- Front wall of the torsion box in a drone's inner wing, one on each side. The box takes the twist that a rotor boom puts into the wing.
- Datum: the aircraft's centre line, measured outward along the span.
- It stands between a root rib at 126 mm, whose top leans 6° inboard, and a plumb boom rib at 528 mm.
- A 3 mm rib, also leaning 6°, crosses it at 330 mm. That rib is slotted from above to half its height, and is already in place when the web goes in from above.
- Above and below lie carbon sheets inside the skins, about 70 mm apart at the root and 37 mm at the boom.
- Load: 72 N·m of twist, from 100 N of rotor thrust 715 mm ahead of the spar. The box encloses about 5,500 mm² at its outer end.
- 120 a year.

Twist runs round the box as shear: 72,000 / (2 × 5,500) is about 6.5 N/mm. In a 1.5 mm web that is 4.4 MPa, and about 9 MPa where the slot halves the height. Phenolic laminate bears that easily, and routing cuts the curved outline from flat sheet without tooling.

The web has no lightening windows, because it is one of the box's closed walls and the shear must pass along its whole length.

Its edges follow the carbon sheets closely enough to be bonded to them. The root end is cut at the rib's 6° and the outer end is plumb, so both ends bond flat to their ribs.

A slot 3.2 mm wide rises from the lower edge to mid-height, also at 6°. It drops over the slotted rib and sets that rib's place along the span.

CAD program (CadQuery, mm):

```python
"""Front box web."""

import math
import cadquery as cq

SKIN = 1.1
BOND = 0.08  # half the bond line between an upper and a lower skin
LIP = SKIN + BOND  # the square land at a leading edge
TRAIL = 1.4  # half the thickness of a trailing edge; the adhesive that fills it is left out
PLATE = 3
TAB_PLAY = 0.2
THIN_WEB = 1.5
UPPER, LOWER = 1, -1
SEAM_X, SEAM_GAP = 554, 0.6
WING_Y, WING_Z = -30, 338  # leading edge at the seam
DIHEDRAL, DROOP, INCIDENCE = 6, 0.5, 3.6
FOIL = {UPPER: (0.096, 0.34, 2, 1), LOWER: (0.032, 0.15, 3, 5)}  # height and place of the crest in chords, fullness of the nose, straightness of the rear
BOX_WEB_YS = (31, 113, 183)
DOUBLER = 0.4
SPAR_AT = (125, 8)
ROOT_RIB_AT, INNER_RIB_AT = -432, -225  # along the inner spar from the seam
BOOM_RIB = 26
NOSE_Y, NOSE_Z, STERN_Y = -600, 277, 440
BODY_PLAN = [  # x, nose y, nose z, rear y, rear z, how far the shape has turned from fuselage to wing in %
    (0, NOSE_Y - 1, NOSE_Z, STERN_Y, NOSE_Z, 0),
    (16, -598, NOSE_Z, STERN_Y, NOSE_Z, 0),
    (33, -585, NOSE_Z, STERN_Y, NOSE_Z, 0),
    (50, -560, 280, STERN_Y, 280, 0),
    (66, -520, 283, STERN_Y, 283, 0),
    (79, -465, 286, 438, 286, 0),
    (89, -398, 288, 428, 288, 5),
    (97, -322, 290, 410, 288, 15),
    (104, -245, 291, 392, 286, 30),
    (115, -172, 293, 372, 282, 50),
    (134, -116, 294, 351, NOSE_Z, 72),
    (164, -82, 296, 332, NOSE_Z, 90),
    (208, -66, 300, 320, NOSE_Z, 100),
    (272, -58, 308, 315, 287, 100),
    (352, -50, 317, 311, 296, 100),
    (448, -41, 327, 305, 306, 100),
    (SEAM_X, WING_Y, WING_Z, 299, 317, 100)]
BODY_DEPTH = [  # for each row above: height of the back, depth of the belly, and the stern's opening above and below
    (99, 40, 46, 16), (99, 40, 45, 16), (99, 40, 40, 16), (94, 43, 27, 13), (86, 46, 9, 5), (75, 48, 0, 0), (64, 47, 0, 0), (55, 46, 0, 0), (51, 42, 0, 0),
    (47, 37, 0, 0), (45, 27, 0, 0), (43, 18, 0, 0), (41, 14, 0, 0), (39, 13, 0, 0), (38, 12, 0, 0), (36, 11, 0, 0), (32, 11, 0, 0)]
HULL = {UPPER: (0.42, 2, -0.1), LOWER: (0.34, 3.4, -0.6)}  # place of the crest, fullness of the nose, straightness of the rear


def steer(rows, s):
    """The row at s on the smooth curve that the rows steer; s counts rows from 0."""
    k = max(min(int(s), len(rows) - 2), 0)
    f = s - k
    before = rows[k - 1] if k else [2 * a - b for a, b in zip(rows[0], rows[1])]
    after = rows[k + 2] if k + 2 < len(rows) else [2 * a - b for a, b in zip(rows[-1], rows[-2])]
    weights = ((1 - f) ** 3, 3 * f ** 3 - 6 * f * f + 4, -3 * f ** 3 + 3 * f * f + 3 * f + 1, f ** 3)
    return [sum(w * v for w, v in zip(weights, column)) / 6 for column in zip(before, rows[k], rows[k + 1], after)]


def solve(miss, low, high):
    """Where miss passes through zero between low and high."""
    a, b = miss(low), miss(high)
    for _ in range(11):
        middle = (low + high) / 2
        m = miss(middle)
        low, a, high, b = (middle, m, high, b) if (m > 0) == (a > 0) else (low, a, middle, m)
    return low + (high - low) * a / (a - b)


def share(t):
    """The share of the chord at t, in short steps round the leading edge."""
    return t * t * (1 + t) / 2


def rise(u, top, end, crest, nose, rear):
    """Height of a skin over the chord line at the share u of the chord."""
    if u <= crest:
        return LIP + (top - LIP) * math.sqrt(1 - (1 - u / crest) ** nose)
    v = (u - crest) / (1 - crest)
    return top - (top - end) * v * v * (1 + rear) / (1 + rear * v)


HALF_BODY = [(*plan, *depth) for plan, depth in zip(BODY_PLAN, BODY_DEPTH)]
BODY_ROWS = [(-row[0], *row[1:]) for row in HALF_BODY[:0:-1]] + HALF_BODY
BODY_END = len(BODY_ROWS) - 1


def body_surface(s, t, half):
    """Fuselage and inner wing: s runs through the rows, t from the leading to the trailing edge."""
    x, y0, z0, y1, z1, wing, back, belly, above, below = steer(BODY_ROWS, s)
    shape = [a + (b - a) * wing / 100 for a, b in zip(HULL[half], FOIL[half][1:])]
    top, opening = (back, above) if half == UPPER else (belly, below)
    u = share(t)
    return cq.Vector(x, y0 + (y1 - y0) * u, z0 + (z1 - z0) * u + half * rise(u, top, TRAIL + opening, *shape))


def row_at(x):
    return solve(lambda s: steer(BODY_ROWS, s)[0] - x, 0, BODY_END)


def outward(surface, s, t, half, step=1e-4):
    along = surface(s + step, t, half) - surface(s - step, t, half)
    across = surface(s, min(t + step, 1), half) - surface(s, max(t - step, 0), half)
    return (along.cross(across) * half).normalized()


def under(surface, s, t, half, depth, plate, thick):
    """The point that lies depth beneath the outside; deeper where the square edge of a plate in that plane needs it."""
    normal = outward(surface, s, t, half)
    return surface(s, t, half) - normal * (depth + thick / 2 * abs(normal.dot(plate.zDir)))


def spread(first, last, count):
    return [first + (last - first) * k / count for k in range(count + 1)]


def frame_plane(y):
    return cq.Plane(origin=(0, y, 0), xDir=(1, 0, 0), normal=(0, -1, 0))


def web_edges(surface, y, places, depth):
    """The upper and lower edge of a thin web along the span, as points (x, z)."""
    plate = frame_plane(y)

    def point(s, half):
        spot = lambda t: under(surface, s, t, half, depth, plate, THIN_WEB)
        found = spot(solve(lambda t: spot(t).y - y, 0, 1))
        return found.x, found.z
    return [[point(s, half) for s in places] for half in (UPPER, LOWER)]


def outline(edges):
    top, bottom = edges
    return (
        cq.Workplane("XY")
        .moveTo(*bottom[0])
        .spline(bottom[1:], includeCurrent=True)
        .lineTo(*top[-1])
        .spline(top[-2::-1], includeCurrent=True)
        .close()
    )


def level(edge, x):
    (x0, z0), (x1, z1) = next((a, b) for a, b in zip(edge, edge[1:]) if a[0] <= x <= b[0])
    return z0 + (z1 - z0) * (x - x0) / (x1 - x0)


def half_lap(edges, at, width, half, lean=0):
    """A slot from the upper or lower edge to the middle, where a rib and a web cross."""
    return (
        cq.Workplane("XY", origin=(at, (level(edges[0], at) + level(edges[1], at)) / 2, 0))
        .transformed(rotate=(0, 0, lean))
        .center(0, half * 30)
        .slot2D(60 + width, width, 90)
        .extrude(THIN_WEB, both=True)
    )


def position(location):
    return cq.Vector(*location.toTuple()[0])


WING = cq.Location((SEAM_X + SEAM_GAP, WING_Y, WING_Z), (0, DROOP, 0)) * cq.Location((0, 0, 0), (-INCIDENCE, 0, 0))
SPAR = cq.Location((WING * cq.Location((0, *SPAR_AT))).toTuple()[0], (0, -DIHEDRAL, 0))
BOX_DEPTH = SKIN + 2 * BOND + DOUBLER

y = BOX_WEB_YS[0]
depth = BOX_DEPTH

edges = web_edges(body_surface, y, spread(row_at(112), row_at(SEAM_X - 10), 24), depth)
root = [position(SPAR * cq.Location((ROOT_RIB_AT + PLATE / 2 + BOND, 0, z))) for z in (-150, 150)]
rib, end = position(SPAR * cq.Location((INNER_RIB_AT, 0, 0))), SEAM_X - BOOM_RIB - BOND
crossing = rib.x - ((level(edges[0], rib.x) + level(edges[1], rib.x)) / 2 - rib.z) * math.tan(math.radians(DIHEDRAL))

span = (
    cq.Workplane("XY")
    .polyline([(root[0].x, root[0].z), (end, root[0].z), (end, root[1].z), (root[1].x, root[1].z)])
    .close()
    .extrude(THIN_WEB, both=True)
)
web = (
    outline(edges)
    .extrude(THIN_WEB / 2, both=True)
    .intersect(span)
    .cut(half_lap(edges, crossing, PLATE + TAB_PLAY, LOWER, DIHEDRAL))
)

result = web
```
